This is the arm-side half of a quick connector in a strut that carries a person's arm. With z measured down the strut from the hinge axis, a DIN 71752 clevis (10 mm square to z = 14, then a 9 mm shank to z = 20, M5 inside) must be fixed to it without turning. The other half is a 32 × 26 mm block with end faces at z = 18 and an 18.2 mm slot across x, open along y, its floor at z = 32.2. That floor holds a 12 × 6 × 3 mm ring magnet, which needs a partner, and an M5 stud rises on the axis to z = 27. An M4 locking screw enters along x at z = 25.5, 3 mm deep. The thrust reaches 200 N, hands are sweaty, and 40 are needed a year.

Thrust must pass without loading the magnets. The plug is a T: a 32 × 26 mm flange from z = 11 to 18 rests on the block's end faces, and an 18 mm key ends at z = 32, 0.2 mm above the slot's floor. The key has 0.1 mm of play at each side and chamfered tips to find the slot.

The clevis sits in a pocket 10.2 mm wide, whose flats stop it turning. The pocket is 13.6 mm long, so the cutter's 1.8 mm corner radii lie beyond the clevis's corners. The shank bears on a 3 mm web at z = 20, in shear at 200 / (π × 9.2 × 3) = 2.3 MPa. An M5 × 10 button screw holds the clevis; a 9.8 mm counterbore from the tip takes its head and leaves room for the stud.

A 12.2 mm seat, 3 mm deep, holds the magnet, and a 4.2 mm cross hole takes the locking screw. It is milled from aluminium 6061-T6 in two set-ups, cross-drilled, and anodised against sweat.

CAD program (FreeCAD, mm):

```python
"""Connector plug."""

import FreeCAD as App
import Part
from FreeCAD import Vector

CLEVIS = (10, 5, 10, 20, 9)  # DIN 71752 G5 x 10: square, slot, slot's floor, length, shank
BLOCK = (32, 26)
BLOCK_R = 3
BLOCK_CHAMFER = 2
PLUG_Z = (11, 18, 32)  # top, underside of the flange, tip
KEY_W = 18
KEY_LEAD = 1
CLEVIS_POCKET = (10.2, 13.6, 3.4, 1.8)  # across, along, depth, corner
CLEVIS_BORES = (CLEVIS[4] + 0.2, 5.5, 9.8)  # for the shank, the screw and its head
CLEVIS_SCREW_Z = 23
LOCK_Z = 25.5
LOCK_HOLE = 4.2
MAGNET = (6, 12, 3)  # a ring: the block's M5 stud passes through both, and the hexagon key through the plug's
MAGNET_SEAT = MAGNET[1] + 0.2


def rounded_box(length, width, height, radius, z):
    """A box centred on the Z axis, standing on z, with its upright edges rounded."""
    box = Part.makeBox(length, width, height, Vector(-length / 2, -width / 2, z))
    upright = [e for e in box.Edges if abs(e.CenterOfMass.z - (z + height / 2)) < 1e-6]
    return box.makeFillet(radius, upright)


(top, flange, tip), (shank, screw, head) = PLUG_Z, CLEVIS_BORES
across, along, deep, corner = CLEVIS_POCKET

plug = rounded_box(*BLOCK, flange - top, BLOCK_R, top)
plug = plug.makeChamfer(BLOCK_CHAMFER, [e for e in plug.Edges if abs(e.CenterOfMass.z - top) < 1e-6])

key = Part.makeBox(KEY_W, BLOCK[1], tip - flange, Vector(-KEY_W / 2, -BLOCK[1] / 2, flange))
key = key.makeChamfer(KEY_LEAD, [
    e for e in key.Edges
    if abs(e.CenterOfMass.z - tip) < 1e-6 and abs(abs(e.CenterOfMass.x) - KEY_W / 2) < 1e-6
])
plug = plug.fuse(key).removeSplitter()

plug = plug.cut(rounded_box(across, along, deep, corner, top))  # its flats clock the clevis
plug = plug.cut(Part.makeCylinder(shank / 2, CLEVIS[3] - top, Vector(0, 0, top)))
plug = plug.cut(Part.makeCylinder(screw / 2, tip - top, Vector(0, 0, top)))
plug = plug.cut(Part.makeCylinder(head / 2, tip - CLEVIS_SCREW_Z, Vector(0, 0, CLEVIS_SCREW_Z)))
plug = plug.cut(Part.makeCylinder(MAGNET_SEAT / 2, MAGNET[2], Vector(0, 0, tip - MAGNET[2])))
plug = plug.cut(Part.makeCylinder(LOCK_HOLE / 2, BLOCK[0], Vector(-BLOCK[0] / 2, 0, LOCK_Z), Vector(1, 0, 0)))

result = plug.removeSplitter()
Part.show(result)
```
